- Stands between a vertical ball screw's thrust block and its servo motor, and holds the screw's two upper bearings down.
- Datum: screw axis, top face of the thrust block.
- Below: a 26 mm bearing seat, with the outer rings 2 mm under the block's face. M5 screws come up through the block at the corners of a 44 mm square and reach 8.5 mm above it.
- Inside: a lock nut 20 mm across its corners, from 3.5 to 11.5 mm up; a 30 mm coupling from 16 to 51 mm, with clamp screws at 21.5 and 45.5 mm that a key must reach.
- Above: a 60 mm square servo of 1.3 kg, pilot 50 x 3 mm, four M5 screws on a 70 mm circle. Its shaft is 30 mm long and must end 40 mm up.
- A cable clip with an M4 screw sits at one side, 30 mm up; the side differs between the two lifts.
- Room: 36 mm in front of the axis.
- Load: upward thrust of 200 N, 2,100 N at the drive's peak; motor torque 0.64 N m.
- 300 a year.

The shaft's end at 40 mm and its length of 30 mm fix the height at 70 mm. A 60 mm square block matches the motor and stays inside the 36 mm at the front. It is milled from 6061-T6 and anodised.

The spigot underneath does the clamping. It is 25.96 mm wide and 2.04 mm long for a recess of 2 mm, so it meets the outer rings before the block's face closes. Upward thrust then passes into four M5 screws, about 525 N each at the drive's peak.

A 21 mm hole through the floor clears the lock nut and touches only the outer rings. Above the 4 mm floor the bore is 44 mm, wide enough for the coupling. The motor's pilot seat is bored from the same side.

Windows 28 mm wide run through front and back from 12 to 56 mm up, so a key reaches both clamp screws. The M4 thread goes through both side walls, so one stool serves either lift.

CAD program (FreeCAD, mm):

```python
"""Motor stool. Its spigot clamps the thrust bearings' outer rings; a key reaches the coupling's screws through the windows."""

import math
import FreeCAD as App
import Part
from FreeCAD import Vector

RIGHT = Vector(1, 0, 0)
DOWN = Vector(0, 0, -1)
UP = Vector(0, 0, 1)
SIDES = (-1, 1)
PITCH = {2.5: 0.45, 3: 0.5, 4: 0.7, 5: 0.8, 6: 1, 8: 1.25}  # ISO 261 coarse
TAP_DRILL = {2.5: 2.05, 3: 2.5, 4: 3.3, 5: 4.2, 6: 5, 8: 6.8}
BEARINGS = {"608": (8, 22, 7), "685": (5, 11, 5), "688": (8, 16, 5), "698": (8, 19, 6), "6802": (15, 24, 5), "6808": (40, 52, 7), "7000": (10, 26, 8)}  # ISO 15
LEAD_IN = 0.5
SLIP = 0.04  # clearance of a sliding fit, off the shaft
NIP = 0.04  # a spigot is faced this much longer than its measured room, so that it clamps
WINDOW_R = 8
THRUST_LIP_D = 21
STOOL_W, STOOL_H, STOOL_BORE, STOOL_FLOOR, STOOL_SPIGOT, STOOL_SCREW, STOOL_WINDOW, STOOL_CLIP_Z = 60, 70, 44, 4, 2, 22, (-14, 14, 12, 56), 30
LIFT_SERVO = dict(frame=60, length=116, flange=7, pilot=50, spigot=3, circle=70, screw=5, shaft=14, reach=30)  # 200 W with brake


def corners(offset):
    return [(u * offset, v * offset) for u in SIDES for v in SIDES]


def on_circle(d):
    """Four holes on a bolt circle, at the corners of a square."""
    return corners(d / 2 / math.sqrt(2))


def drill(shape, points, way, d, depth):
    return shape.cut([Part.makeCylinder(d / 2, depth, Vector(*p), way) for p in points])


def countersink(shape, points, way, d, depth):
    """A cone of 90 degrees, d across at its mouth."""
    return shape.cut([Part.makeCone(d / 2, d / 2 - depth, depth, Vector(*p), way) for p in points])


def seat(shape, points, way, d, depth, lead_in=LEAD_IN):
    """A reamed or bored hole with its lead-in."""
    shape = drill(shape, points, way, d, depth)
    return countersink(shape, points, way, d + 2 * lead_in, lead_in)


def tap(shape, points, way, size, depth):
    """A blind thread, drilled three pitches deeper."""
    shape = drill(shape, points, way, size, depth)
    return drill(shape, points, way, TAP_DRILL[size], depth + 3 * PITCH[size])


stool = Part.makeBox(STOOL_W, STOOL_W, STOOL_H, Vector(-STOOL_W / 2, -STOOL_W / 2, 0))
stool = stool.fuse(Part.makeCylinder((BEARINGS["7000"][1] - SLIP) / 2, STOOL_SPIGOT + NIP, Vector(0, 0, 0), DOWN))
stool = drill(stool, [(0, 0, -STOOL_SPIGOT - NIP)], UP, THRUST_LIP_D, STOOL_H)
stool = drill(stool, [(0, 0, STOOL_H)], DOWN, STOOL_BORE, STOOL_H - STOOL_FLOOR)
stool = seat(stool, [(0, 0, STOOL_H)], DOWN, LIFT_SERVO["pilot"], LIFT_SERVO["spigot"] + 1)

x0, x1, z0, z1 = STOOL_WINDOW
window = Part.makeBox(x1 - x0, STOOL_W, z1 - z0, Vector(x0, -STOOL_W / 2, z0))
window = window.makeFillet(WINDOW_R, [e for e in window.Edges if abs(e.BoundBox.YLength - STOOL_W) < 0.01])
stool = stool.cut(window)

stool = tap(stool, [(x, y, STOOL_H) for x, y in on_circle(LIFT_SERVO["circle"])], DOWN, 5, 11)
stool = tap(stool, [(x, y, 0) for x, y in corners(STOOL_SCREW)], UP, 5, 10)
stool = drill(stool, [(-STOOL_W / 2, 0, STOOL_CLIP_Z)], RIGHT, 4, STOOL_W)  # for the cable clip, at either side

result = stool.removeSplitter()
Part.show(result)
```
